In a small gearbox this gear turns on a fixed, hardened 2.02 mm pin, is driven at a 2.2:1 reduction by a 10-tooth pinion 6.4 mm away, and drives a 24-tooth wheel 6.8 mm away; all teeth are module 0.4, 20°, with profile shifts of +0.35 on pinions and -0.35 on wheels. Along the pin, from the front plate's inner face, the 24-tooth wheel lies at 0.2 to 3.0 mm, a wall with a 5.7 mm opening round the pin at 3.5 to 4.8 mm, the driving pinion at 5.0 to 7.5 mm, and the next gear on the pin at 6.9 mm; the housing leaves 4.9 mm of radius behind the wall. It passes 163 N mm at worst, either way, runs at up to 680 rpm in grease, and 200,000 a year are needed.

The reduction sets 22 teeth for the wheel, and the 6.8 mm centres set 10 for the pinion. They have to be one piece, with the pinion hard against the wheel, where a hob can't run out. Metal injection moulding makes both, in 16MnCr5, case hardened.

The pinion's load is 163 / 2 = 81 N over the 2.8 mm mesh: 81 / (2.8 × 0.4 × 0.3) = 240 MPa, taking a form factor of 0.3. The wheel sees 163 / 4.4 = 37 N, so 1.6 mm of width is enough. It has full round roots. The pinion's tips are cut back 0.04 mm, to leave a land that bears hardening.

The wheel's 4.66 mm tip radius clears the housing by 0.24 mm. The pinion, 5.0 mm across, passes the 5.7 mm opening. Overall length is 6.7 mm, for 0.2 mm of float. The bore is reamed to 2.07 mm and opens to 2.35 mm at both ends.

CAD program (build123d, mm):

```python
"""Tall gear. z = 0 is the wheel's free face, 6.8 mm from the front plate's inner face with the float shared; +z points to that plate."""

from math import acos, cos, degrees, pi, radians, sin, tan
from build123d import *

MODULE, PRESSURE_ANGLE, SHIFT, BACKLASH = 0.4, 20, 0.35, 0.03  # backlash of each gear; pinions +SHIFT, wheels -SHIFT
WHEEL_TEETH = 22
PINION_TEETH = 10
TALL_WHEEL_L = 1.6
TALL_GEAR_L, TOPPING = 6.7, 0.04  # ten-tooth pinions are topped, to leave a land that bears case hardening
GEAR_BORE = 2.07
GEAR_MOUTH = 2.35


def polar(r, angle):
    return r * cos(radians(angle)), r * sin(radians(angle))


def rim(part, z, d):
    """The round edges of that diameter about the axis, at that level."""
    return [e for e in part.edges().filter_by(GeomType.CIRCLE)
            if abs(e.arc_center.Z - z) < 1e-4 and abs(e.radius - d / 2) < 1e-3 and abs(e.arc_center.X) + abs(e.arc_center.Y) < 1e-3]


def tip_radius(teeth, shift):
    return MODULE * (teeth / 2 + 1 + shift)


def gear_outline(teeth, shift, topping=0, full_root=False):
    """Involute teeth with round roots; one tooth lies on +x. The wheels have a full root: one arc, tangent to both flanks"""
    alpha = radians(PRESSURE_ANGLE)
    base, tip = MODULE * teeth / 2 * cos(alpha), tip_radius(teeth, shift)
    foot, root, tip = tip - 2 * MODULE, tip - 2.25 * MODULE, tip - topping
    at_base = (pi / 2 + 2 * shift * tan(alpha) - BACKLASH / MODULE) / teeth + tan(alpha) - alpha
    if full_root:
        half_gap = pi / teeth - at_base
        foot = root * cos(half_gap) / (1 - sin(half_gap))

    def half_tooth(r):
        pressure = acos(min(base / r, 1))
        return degrees(at_base - tan(pressure) + pressure)

    radii = [foot + (tip - foot) * k / 6 for k in range(7)]
    step = 360 / teeth
    with BuildSketch() as sketch:
        with BuildLine():
            for middle in (k * step for k in range(teeth)):
                rising, falling = ([polar(r, middle + side * half_tooth(r)) for r in radii] for side in (-1, 1))
                Spline(*rising)
                ThreePointArc(rising[-1], polar(tip, middle), falling[-1])
                Spline(*falling)
                ThreePointArc(falling[0], polar(root, middle + step / 2), polar(foot, middle + step - half_tooth(foot)))
        make_face()
    return sketch.sketch


wheel_l = TALL_WHEEL_L
length = TALL_GEAR_L

with BuildPart() as gear:
    extrude(gear_outline(WHEEL_TEETH, -SHIFT, full_root=True), wheel_l, dir=(0, 0, 1))
    extrude(Plane.XY.offset(wheel_l) * gear_outline(PINION_TEETH, SHIFT, TOPPING), length - wheel_l, dir=(0, 0, 1))
    Hole(GEAR_BORE / 2)
    chamfer(rim(gear, 0, GEAR_BORE) + rim(gear, length, GEAR_BORE), (GEAR_MOUTH - GEAR_BORE) / 2)

result = gear.part
```
